- A sheet cover over a robot's motors needs something firm to be screwed to, along the foot of its walls.
- Datum: the turret's axis and its table's top face.
- The cover is 2 mm thick. Its outer face runs in plan from (-346, -278) to (68, -278), (272, -244) and (320, -4).
- Cover holes for M6 lie 11 mm above the table: at x -311, -130 and 48 on the first side, and at (294, -136) and (316, -23) on the third.
- The table has M8 threads at (-170, -252), (-30, -252), (230, -227) and (278, -85). It ends at x -200, so the first stretch has nothing under it.
- A motor pad, 186 mm square with 22 mm corners, centres on (86, -123) and is turned by 55° clockwise, seen from above.
- Load: the 10 kg cover, with jolts.
- 60 a year.

The cover's screws come in from the side, so the rail needs height for a thread in its edge. I cut it from 20 mm S235 plate. An M6 hole 11 mm up then has metal above and below, and no brackets or nuts are needed.

One piece follows all three sides, 2 mm inside the cover's outer face, so the sheet lies flat against it. A single plate also keeps the angles between the sides right, which three bars would not. The strip is 36 mm wide: room for the 9 mm holes to the table beside the side threads, and stiff enough to hang 140 mm beyond the table's end at the first side.

The motor's pad comes too close at one corner. There a shallow notch keeps 3 mm clear. The plate is laser-cut, then drilled and tapped, and powder coated.

CAD program (CadQuery, mm):

```python
"""Box rail, in its place on the robot: z counts from the floor, and the table's top face is at z = 757."""

import math
import cadquery as cq

Z = cq.Vector(0, 0, 1)

# M6 thread and M8 clearance
PITCH = 1
TAP_DRILL = 5
CLEAR = 9
SHEET = 2

MOTOR_FLANGE = 180
S_MODULE = 2.5
S_PINION_TEETH = 22
S_WHEEL_TEETH = 98
TURRET_TOP = 757
S_MOTOR_ANGLE, S_PAD = -55, 762
S_DISTANCE = S_MODULE * (S_PINION_TEETH + S_WHEEL_TEETH) / 2
BOX_NEAR = -278
BOX_FRONT = -416
BOX_CUT = (70, 117)
BOX_PLAN = [(BOX_FRONT, BOX_NEAR), (68, BOX_NEAR), (272, -244), (320, -4)]
BOX_RAIL_THICK, BOX_RAIL_WIDE = 20, 22
BOX_RAIL_BOLTS = [(-170, -252), (-30, -252), (230, -227), (278, -85)]
BOX_SIDE_BOLTS = [-311, -130, 48]
BOX_BACK = cq.Vector(*BOX_PLAN[3]) - cq.Vector(*BOX_PLAN[2])
BOX_BACK_BOLTS = [BOX_BACK.Length * f for f in (0.45, 0.92)]
S_PAD_SIDE = MOTOR_FLANGE / 2 + 3


def beside(line, distance):
    """The polyline so far to the left of this one."""
    ways = [(cq.Vector(*b) - cq.Vector(*a)).normalized() for a, b in zip(line, line[1:])]
    pairs = zip([ways[0], *ways], [*ways, ways[-1]])
    return [(cq.Vector(*p) + Z.cross(a + b) * (distance / (1 + a.dot(b)))).toTuple()[:2] for p, (a, b) in zip(line, pairs)]


def tapped(start, along, distances, size=6, length=12):
    """Blind tapped holes with the tap drill going on, at distances along a side of the box."""
    way = along.cross(Z)
    side = cq.Workplane(cq.Plane(start - way * SHEET, along, way)).pushPoints([(d, 0) for d in distances])
    depth = math.ceil(length - SHEET + 1.5 * PITCH)
    thread = side.circle(size / 2).extrude(-depth)
    drill = side.circle(TAP_DRILL / 2).extrude(-depth - math.ceil(2.5 * PITCH))
    return thread.union(drill)


back = BOX_BACK.normalized()
end = cq.Vector(*BOX_PLAN[3]) - back * 6
line = beside([(BOX_FRONT + BOX_CUT[0] + 6, BOX_NEAR), *BOX_PLAN[1:3], end.toTuple()[:2]], SHEET)
inner = beside(line, BOX_RAIL_WIDE + 14)

# the rail, rounded at its two bends
rail = (
    cq.Workplane("XY", origin=(0, 0, TURRET_TOP))
    .polyline(line + inner[::-1])
    .close()
    .extrude(BOX_RAIL_THICK)
    .edges("|Z")
    .filter(lambda e: -300 < e.Center().x < 275)
    .fillet(10)
)

# room for the motor's pad
pad = (
    cq.Workplane("XY")
    .box(2 * (S_PAD_SIDE + 3), 2 * (S_PAD_SIDE + 3), BOX_RAIL_THICK + 10, centered=(True, True, False))
    .edges("|Z")
    .fillet(25)
    .translate((S_DISTANCE, 0, S_PAD - 10))
    .rotate((0, 0, 0), (0, 0, 1), S_MOTOR_ANGLE)
)

bolts = (
    cq.Workplane("XY", origin=(0, 0, TURRET_TOP))
    .pushPoints(BOX_RAIL_BOLTS)
    .circle(CLEAR / 2)
    .extrude(BOX_RAIL_THICK)
)

result = (
    rail.cut(pad)
    .cut(bolts)
    .cut(tapped(cq.Vector(0, BOX_NEAR, TURRET_TOP + 11), cq.Vector(1, 0, 0), BOX_SIDE_BOLTS))
    .cut(tapped(cq.Vector(*BOX_PLAN[2], TURRET_TOP + 11), back, BOX_BACK_BOLTS))
)
```
